- First gear of a servo's reduction, fixed on the motor's shaft.
- Shaft: 1.2 dia, plain, ending 2.8 mm above the motor's mounting face (the datum).
- It drives a hardened wheel of 21 teeth, module 0.3, 20 degrees, profile shift -0.4, at 4.5 mm centres. The wheel's face runs from 1.3 to 2.7 above the datum.
- Under it, a fixed roof reaches up to 0.9; another wheel passes over it at 3.2.
- 8 mN m at stall, 39,200 rpm, frequent reversals, greased.
- It may not slip or come loose, and there is no room for a screw or key.
- 3,000 a year.

Centres of 4.5 at module 0.3 leave 9 teeth. They are shifted out by 0.4 module, which removes most of the undercut. The tips are cut down by 0.1 module, so their lands are about 0.11 mm wide and not 0.05.

The pinion holds by a press fit alone: a 1.18 bore on the 1.2 shaft. That can stretch the bore by up to 1.7%, past yield, so a hardened piece could crack. Toughened 42CrMo4 gives way without cracking, and the contact pressure of about 700 MPa does not need a hard case. Half a millimetre of steel remains between bore and tooth roots.

It is 1.6 long, flush with the shaft's end, and overlaps the wheel by 0.1 on each side. Lead-ins of 0.3 at both ends let it go on either way round. It is turned, hobbed through and blackened.

CAD program (CadQuery, mm):

```python
"""Motor pinion; z = 0 is its lower end, 1.2 above the motor's mounting face."""

import math
import cadquery as cq

MOTOR_SHAFT = 1.2
PRESSURE_ANGLE, SHIFT = 20, 0.4
TOPPING = 0.1  # modules off the tips, for a land of 0.36 module
BACKLASH = 0.015  # off each tooth's thickness, for play in the mesh
MOTOR_PINION = (0.3, 9, SHIFT)
MOTOR_PINION_T, MOTOR_PINION_GRIP, MOTOR_PINION_LEAD_IN = 1.6, 0.02, 0.3


def polar(radius, angle):
    return radius * math.cos(math.radians(angle)), radius * math.sin(math.radians(angle))


def tip_d(gear):
    module, teeth, shift = gear
    return module * (teeth + 2 + 2 * shift - 2 * TOPPING * (shift > 0))


def gear_outline(gear):
    """Involute teeth, the first of them on +x."""
    module, teeth, shift = gear
    alpha = math.radians(PRESSURE_ANGLE)
    pitch, tip = module * teeth / 2, tip_d(gear) / 2
    base, root = pitch * math.cos(alpha), pitch + (shift - 1.25) * module
    thickness = module * (math.pi / 2 + 2 * shift * math.tan(alpha)) - BACKLASH

    def flank(radius, side, angle=0):
        roll = math.acos(min(base / radius, 1))
        half = thickness / (2 * pitch) + math.tan(alpha) - alpha - math.tan(roll) + roll
        return polar(radius, angle + side * math.degrees(half))

    middle = (base + tip) / 2
    outline = cq.Workplane("XY").moveTo(*flank(root, -1))
    for k in range(teeth):
        angle = k * 360 / teeth
        outline = (
            outline.lineTo(*flank(base, -1, angle))
            .threePointArc(flank(middle, -1, angle), flank(tip, -1, angle))
            .threePointArc(polar(tip, angle), flank(tip, 1, angle))
            .threePointArc(flank(middle, 1, angle), flank(base, 1, angle))
            .lineTo(*flank(root, 1, angle))
            .threePointArc(polar(root, angle + 180 / teeth), flank(root, -1, angle + 360 / teeth))
        )
    return outline.close()


gear = MOTOR_PINION
thickness = MOTOR_PINION_T
bore = MOTOR_SHAFT - MOTOR_PINION_GRIP
lead_in = MOTOR_PINION_LEAD_IN

# A bore with a lead-in at both ends
bore_profile = [
    (0, 0),
    (bore / 2 + lead_in, 0),
    (bore / 2, lead_in),
    (bore / 2, thickness - lead_in),
    (bore / 2 + lead_in, thickness),
    (0, thickness),
]
bore_tool = cq.Workplane("XZ").polyline(bore_profile).close().revolve(360, (0, 0, 0), (0, 1, 0))

result = gear_outline(gear).extrude(thickness).cut(bore_tool)
```
